Three outer-rotor motors on a sweeper turn its brushes. This piece closes the turning end of the motor, holds its outer bearing and drives the brush.

From the end face of the rotor's steel ring:
- Ring: bore 124, outside 140 mm, six M4 threads on a 132 mm circle. Inside it the magnets start 10 mm in; the coils, which stand still and are 101 mm across, end 4 mm in.
- Bearing 20 × 47 × 14 mm, starting at that face. It must not be clamped endwise.
- A screw and a 24 mm washer hold the shaft's end. They reach 24 mm out and are fitted last.
- The brush hub seats 28 mm out, in a recess of 88.1 mm, 17 mm deep at most. Its four M8 screws lie on a 68 mm circle.
- Torque up to 40 N·m; about 300 N radially.
- Two motors hang with this end down, in spray. Water must not collect.
- 900 a year.

Bearing and rotor must run true to each other, because the magnets pass close to the iron. A turned piece gets both its 123.95 mm spigot and its bearing seat in one chucking. 6061-T6 is light and takes threads well.

The seat is 0.025 mm tight on the bearing's ring and 14.3 mm deep, so 0.3 mm stays free behind the ring. Over 47 mm, aluminium outgrows steel by 0.00052 mm per kelvin, so the grip is gone about 48 K above room temperature. The ring is therefore set in heat-resistant retaining compound. Beyond it a 38 mm bore lets the washer and a key reach the shaft's screw.

A 10 mm flange takes the six M4 screws. The 88 mm boss rises 18 mm above it, 1 mm more than the deepest recess, so the hub seats on the boss and not on the flange. Four M8 threads, 18 mm deep, carry the drive: 40 N·m at 34 mm is 1.2 kN, shared by four screws.

A 3 mm drain hole sits just inside the spigot. The flange is powder coated outside. The boss, all holes and the spigot's side are masked: a coat of 0.08 mm would make the boss 88.16 mm, too big for the hub's 88.1 mm recess.

The part in OpenSCAD (millimetres):

```openscad
// Motor cap.

$fn = 96;

HOT_FIT = 0.025;
CLEAR_M4 = 4.5;
PITCH_M8 = 1.25;
MOTOR_D = 140;
COVER_PCD = 132;
SPIGOT = 4;
CAP_T = 10;
CAP_L = 28;
ROTOR_D = 124;
BOSS_D = 88;
BOSS_PCD = 68;
DRAIN = [3, 53];
B6204 = [20, 47, 14];
eps = 0.01;

function circle_of(diameter, count, start = 0) =
    [for (k = [0 : count - 1]) diameter / 2 * [cos(start + 360 * k / count), sin(start + 360 * k / count)]];

function unit(v) = v / norm(v);

// Holes down from points on a face.
module drill(diameter, depth, points) {
    for (p = points)
        translate([p[0], p[1], p[2] - depth])
            cylinder(d = diameter, h = depth + eps);
}

// Blind threads, drilled three pitches deeper.
module tap(size, pitch, depth, points) {
    drill(size - pitch, depth + 3 * pitch, points);
    drill(size, depth, points);
}

// Revolves [diameter, z] points about z; a third number chamfers that corner.
module turn(profile) {
    n = len(profile);
    flat = [for (p = profile) [p[0] / 2, p[1]]];
    points = [
        for (k = [0 : n - 1])
            each len(profile[k]) > 2
                ? [for (j = [-1, 1]) flat[k] + unit(flat[(k + j + n) % n] - flat[k]) * profile[k][2]]
                : [flat[k]]
    ];
    rotate_extrude($fn = 360) polygon(points);
}

COVER_SCREWS = circle_of(COVER_PCD, 6, 30);

seat = B6204[1] - HOT_FIT;
spigot = ROTOR_D - 0.05;
floor_z = B6204[2] + 0.3;

difference() {
    turn([
        [spigot - 12, 0], [spigot - 12, -SPIGOT], [spigot, -SPIGOT, 0.8], [spigot, 0],
        [MOTOR_D, 0], [MOTOR_D, CAP_T, 0.5], [BOSS_D, CAP_T], [BOSS_D, CAP_L, 1],
        [38, CAP_L], [38, floor_z], [seat, floor_z], [seat, 0, 0.8]
    ]);
    drill(CLEAR_M4, CAP_T + eps, [for (p = COVER_SCREWS) [p[0], p[1], CAP_T]]);
    tap(8, PITCH_M8, 18, [for (p = circle_of(BOSS_PCD, 4)) [p[0], p[1], CAP_L]]);
    drill(DRAIN[0], CAP_T + eps, [[DRAIN[1], 0, CAP_T]]);
}
```
